This shaft takes a belt pulley's torque into the strain-wave gear that bends a robot's wrist. Distances run outward from the wrist's centre. A flange with an 8 mm bore, keyed to the shaft, lies at 16 to 26.5 mm. Two 8 × 16 × 5 bearings start at 26.5 and 52.5 mm; the outer one is bonded to the shaft, and the compound needs 0.03 mm of play. A lip seal runs at 33 to 37 mm, and the keyed pulley sits at 58.5 to 66 mm, held by an M3 set screw. Both keys are 2 × 2 × 6 mm. The shaft must go in last, from the inner end, through a 30 mm bore too deep for fingers. It carries 1.1 N·m at peak, reversing, at 3,570 rpm, in grease. Yearly need: 1,500.

Since it is fitted from inside, the shaft can have a shoulder only at its inner end. There an 11 mm head, 6 mm long, meets the flange at 16 mm. From there to 66 mm the shaft is one plain diameter of 7.97 mm, so bearings, seal and pulley all pass over it. An M3 thread in the head takes a rod that pushes the shaft home.

It is turned from 42CrMo4 bar in a collet. The long journal is then ground, for the bond gap and for the seal lip.

Two key seats, centred at 21 and 62.5 mm, carry the torque into flange and pulley. A 0.5 mm flat opposite the outer key takes the set screw. That is the weakest place, yet a 6.3 mm circle still fits inside the section: 1,100 N·mm / 49 mm³ = 22 MPa in shear, which this alloy steel bears in reversal.

The model, in build123d:

```python
"""J5 shaft."""

import math
from typing import NamedTuple
from build123d import *

X = Vector(1, 0, 0)
Z = Vector(0, 0, 1)
PITCH = {3: 0.5, 4: 0.7, 5: 0.8, 6: 1, 8: 1.25, 10: 1.5, 12: 1.75}
KEYS = {8: (2, 1), 11: (4, 1.8), 19: (6, 2.8), 22: (6, 2.8), 38: (4, 1.8)}  # DIN 6885 by shaft: width, depth in the hub; the hollow 38 has a small one


class Cut(NamedTuple):
    """A machined feature. It goes in from its spots against `out`; a pass is the floor that a cutter leaves along them."""

    name: str
    kind: str  # drill, tap, ream, bore or pass
    spots: list
    out: Vector
    d: float
    depth: float
    lead: float = 0  # chamfer at the mouth of a seat
    cored: float = 0  # diameter that is open before the cut
    above: float = 0  # metal over the mouth
    fine: float = 0  # pitch of a thread that isn't coarse

    def pitch(self):
        return self.fine or PITCH[self.d]

    def moved(self, place):
        return self._replace(spots=[at(place, p) for p in self.spots], out=way(place, self.out))


def at(place, *point):
    return (place * Pos(Vector(*point))).position


def way(place, direction):
    return at(place, direction) - place.position


def frame(origin, z_dir, x_dir):
    return Location(Plane(origin, x_dir=x_dir, z_dir=z_dir))


def on_x(x, spots):
    return [Vector(x, y, z) for y, z in spots]


def outline(points, radius=0):
    """A polygon with round corners; a third number at a point is its own radius."""
    with BuildSketch() as sketch:
        area = sum(a[0] * b[1] - a[1] * b[0] for a, b in zip(points, points[1:] + points[:1]))
        Polygon(*[p[:2] for p in (points if area > 0 else points[::-1])], align=None)
        for u, v, r in ((*p, radius)[:3] for p in points):
            if r:
                fillet(sketch.vertices().sort_by_distance((u, v, 0))[0], r)
    return sketch.sketch


def corners(profile):
    """The points (r, z) of a turned profile; a third number at a point is its chamfer."""
    points = []
    for before, p, after in zip(profile[-1:] + profile, profile, profile[1:] + profile[:1]):
        if len(p) == 2:
            points.append(p)
            continue
        for q in (before, after):
            share = p[2] / math.dist(p[:2], q[:2])
            points.append((p[0] + (q[0] - p[0]) * share, p[1] + (q[1] - p[1]) * share))
    return points


def turned(profile):
    """Half the section of a piece that is revolved about z."""
    return Plane.XZ * outline(corners(profile))


def pilot(cut):
    """Diameter and full depth of the drill under a hole."""
    if cut.kind == "tap":
        return round(cut.d - cut.pitch() + 0.01, 1), cut.depth + 2 * cut.pitch()
    return (round(cut.d - 0.2, 1), cut.depth + 1) if cut.kind == "ream" else (cut.d, cut.depth)


def swept(cut):
    """The room that a machined feature takes out."""
    if cut.kind == "pass":
        floor = Plane(cut.spots[0], z_dir=cut.out)
        path = [floor.to_local_coords(p) for p in cut.spots]
        with BuildSketch() as track:
            for a, b in zip(path, path[1:]):
                with Locations(((a.X + b.X) / 2, (a.Y + b.Y) / 2)):
                    SlotCenterToCenter((b - a).length, cut.d, rotation=math.degrees(math.atan2(b.Y - a.Y, b.X - a.X)))
        return [Solid.extrude(floor * face, cut.out * cut.depth) for face in track.faces()]
    r = cut.d / 2
    profile = [(0, cut.above), (r + cut.lead, cut.above)]
    profile += [(r + cut.lead, 0)] * bool(cut.lead and cut.above) + [(r, -cut.lead)] * bool(cut.lead) + [(r, -cut.depth)]
    if cut.kind == "bore":
        profile.append((0, -cut.depth))
    else:
        d, depth = pilot(cut)
        profile += [(d / 2, -cut.depth), (d / 2, -depth)] * (d < cut.d) + [(0, -depth - d / 2 * math.tan(math.radians(20)))]
    tool = Solid.revolve(Face(Wire.make_polygon([(u, 0, v) for u, v in profile])), 360, Axis.Z)
    return [Plane(p, z_dir=cut.out) * tool for p in cut.spots]


def machine(cuts):
    """Takes holes, seats and faces out of the piece that is being built."""
    add([room for cut in cuts for room in swept(cut)], mode=Mode.SUBTRACT)


def key_seat(shaft, z):
    width, depth = KEYS[shaft]
    return frame((width + 0.2 - depth - shaft / 2, 0, z), -X, Z)


FLAT = 0.5  # depth of the flats for the set screws, opposite the keys
BOND = 0.03  # play of a bearing ring that is set in retaining compound
PULLEY_Y = 58.5
SMALL_BEARING = (8, 16, 5)  # 688
BEARING_AT = (24, 50)  # on the wrist's two other shafts (GEAR_SHAFT), which have the same outer end; this shaft's own bearings start at 26.5 and 52.5
JOURNAL_R, BEARINGS_END, SHAFT_ENDS = (SMALL_BEARING[0] - BOND) / 2, BEARING_AT[1] + SMALL_BEARING[2], (10, 66)
GEAR_SHAFT = [(0, SHAFT_ENDS[0]), (JOURNAL_R, SHAFT_ENDS[0], 0.4), (JOURNAL_R, BEARINGS_END), (5.2, BEARINGS_END), (5.2, PULLEY_Y), (JOURNAL_R, PULLEY_Y), (JOURNAL_R, SHAFT_ENDS[1], 0.4), (0, SHAFT_ENDS[1])]
SHAFT_FLATS = [(17, 23), (59.5, 67.5)]
SHAFT_KEYS, SHAFT_KEY_LENGTH = (17, 62.5), 6
GENERATOR_FLANGE_FROM = 16
J5_SHAFT_HEAD = (5.5, 10)
J5_KEY_Z = 21
J5_SHAFT = [(0, J5_SHAFT_HEAD[1]), (*J5_SHAFT_HEAD, 0.4), (J5_SHAFT_HEAD[0], GENERATOR_FLANGE_FROM), (JOURNAL_R, GENERATOR_FLANGE_FROM), *GEAR_SHAFT[-2:]]
GEAR_SHAFT_FLATS = [Cut("flat", "pass", on_x(SMALL_BEARING[0] / 2 - FLAT, [(-8, (z0 + z1) / 2), (8, (z0 + z1) / 2)]), X, z1 - z0, 1) for z0, z1 in SHAFT_FLATS]
SMALL_KEY = KEYS[SMALL_BEARING[0]][0]
KEY_SEATS = [key_seat(SMALL_BEARING[0], z) for z in (*SHAFT_KEYS, J5_KEY_Z)]
KEY_CUTS = [Cut("key seat", "pass", [X * s * (SHAFT_KEY_LENGTH - SMALL_KEY) / 2 for s in (-1, 1)], Z, SMALL_KEY, 1.5).moved(place) for place in KEY_SEATS]
J5_SHAFT_CUTS = [GEAR_SHAFT_FLATS[1], *KEY_CUTS[1:], Cut("fitting rod thread", "tap", [Z * J5_SHAFT_HEAD[1]], -Z, 3, 5)]
profile = J5_SHAFT
cuts = J5_SHAFT_CUTS

with BuildPart() as piece:
    revolve(turned(profile), Axis.Z)
    if cuts:
        machine(cuts)

result = piece.part
```
